Four thin air hoses rise out of the lift plate and loop across to the moving arm. As the arm swings, the loop leans backwards and could slip off behind the lift. It needs something to lean on.

- The hoses form a bundle 4.4 mm thick. Its middle runs up to 22 mm above the plate, and it must not climb over the top.
- The lift plate is 6 mm thick, with an M4 thread right through. Hoses and wires run close below, so nothing may come out underneath.
- The hoses rub here at every move, so no sharp edges.

Someone wiping the instrument may push the top sideways with 10 N. The place is in full view and is cleaned with 70% ethanol. We need 300 a year.

A round post lets the hoses slide and roll, and a wider head keeps them from climbing over. I turn both in one piece from stainless 303 and polish it, since the hoses rub on it and it is seen.

The shank is 5 mm thick and 25.5 mm long. The bundle's upper side comes to 22 + 2.2 = 24.2 mm, so it stays below the 8 mm head with 1.3 mm to spare. The head is 6.5 mm high. Hoses that climb rub on its lower rim, and a plain turned corner would meet them there with a sharp 90° edge, so I round that rim to 0.5 mm. The rim on top is chamfered.

The lower end has an M4 thread behind a 3.1 mm relief, so the shank's shoulder seats flat on the plate. Relief and thread are 5.5 mm long together and end inside the 6 mm plate.

A push of 10 N at the top, 32 mm up, gives 320 N mm. Even if the relief took all of it, the stress would be 320 / 2.9 = 110 MPa, which the steel bears. A 2.5 mm hexagon in the head tightens the post without marking its polish.

The part in CadQuery (millimetres):

```python
"""Hose post, upside down: z = 0 is the top of the head, and the shank's shoulder meets the plate at z = 32."""

import math

import cadquery as cq

HOSE_POST = [(8, 6.5), (5, 25.5), (3.1, 1.3), (4, 4.2)]
KEY, KEY_DEEP, TURN_CHAMFER = 2.5, 2, 0.3
RIM_ROUND = 0.5  # on the head's lower rim, where hoses may rub

steps = HOSE_POST

pin = cq.Workplane("XY")
level = 0
for d, length in steps:
    pin = pin.union(cq.Workplane("XY", origin=(0, 0, level)).circle(d / 2).extrude(length))
    level += length
pin = pin.faces("<Z or >Z").edges().chamfer(TURN_CHAMFER)
pin = pin.edges(cq.selectors.RadiusNthSelector(-1)).edges(">Z").fillet(RIM_ROUND)

key = cq.Workplane("XY").polygon(6, KEY / math.cos(math.pi / 6)).extrude(KEY_DEEP)
bore = cq.Workplane("XY").circle(KEY / 2).extrude(KEY_DEEP + 0.3)

result = pin.cut(key).cut(bore)
```
